A small robot carries each drive gearbox under its deck. This bracket holds the gearbox's outboard face, and a separate bracket holds the inboard one. Heights are measured from the deck's top face.

- The deck is 3 mm thick. Its edge has a notch 12.6 mm wide for the bracket, with a flat seat 19 mm long across it.
- The bracket goes in from above, before the gearbox.
- Two M3 screws clamp the gearbox. Their axes are 5.45 and 22.95 mm below the datum, in line with the notch's middle and 22.3 mm from the wheel's axis. Their heads, 5.6 mm across and 2.4 mm high, lie on the bracket's outboard face.
- Between gearbox and tyre there is 4.3 mm, and the tyre must turn freely. The tyre's bore has a radius of 27 mm, and the rim's edge in it starts 6.45 mm from the gearbox.
- The floor is 47.2 mm below the datum.
- A side push on the wheel pulls the bracket down with 22 N.
- Dry rooms, up to 35 °C.
- 10 are needed a year.

A flat T does the whole job, so I cut it by laser from 3 mm acrylic. That thickness leaves 1.3 mm to the tyre. The screw heads stand out further, 2.4 mm, but they reach only 25.1 mm from the wheel's axis, so they sit inside the tyre's bore and clear the rim by about 1 mm.

The stem is 12.4 mm wide, which gives 0.2 mm of play in the notch. The head is 17.4 mm wide and 6 mm high, and its shoulders rest on the deck on both sides. The bracket hangs by itself while the gearbox is offered up, and the screws then clamp the two together.

Two 3.4 mm holes take the M3 screws. The stem ends 28 mm below the deck's top, 5 mm past the lower hole's centre and 19 mm above the floor. At a hole the section is 9 × 3 mm, so 22 N gives 0.8 MPa, far below what acrylic bears. The outer corners are rounded to 1.5 mm.

The model, in build123d:

```python
"""Motor tab. Its origin lies between the shoulders that rest on the deck, and y points up."""

from build123d import *

M3_HOLE = 3.4
TYRE_R = 33
AXLE_Z = TYRE_R
GEARBOX_H = 22.4
FIX_PITCH = 17.5
DECK_T = 3
DECK_Z = AXLE_Z + GEARBOX_H / 2
DECK_TOP = DECK_Z + DECK_T
TAB_W = 12.4
TAB_L = 28
TAB_HEAD_W = 17.4
TAB_HEAD_H = 6
CUT = Mode.SUBTRACT
head_h = TAB_HEAD_H

with BuildPart() as tab:
    with BuildSketch() as outline:
        Rectangle(TAB_W, TAB_L, align=(Align.CENTER, Align.MAX))
        Rectangle(TAB_HEAD_W, head_h, align=(Align.CENTER, Align.MIN))
        levels = outline.vertices().group_by(Axis.Y)
        fillet(levels[0] + levels[-1], 1.5)
        with Locations((0, AXLE_Z - DECK_TOP)), GridLocations(1, FIX_PITCH, 1, 2):
            Circle(M3_HOLE / 2, mode=CUT)
    extrude(amount=DECK_T)

result = tab.part
```
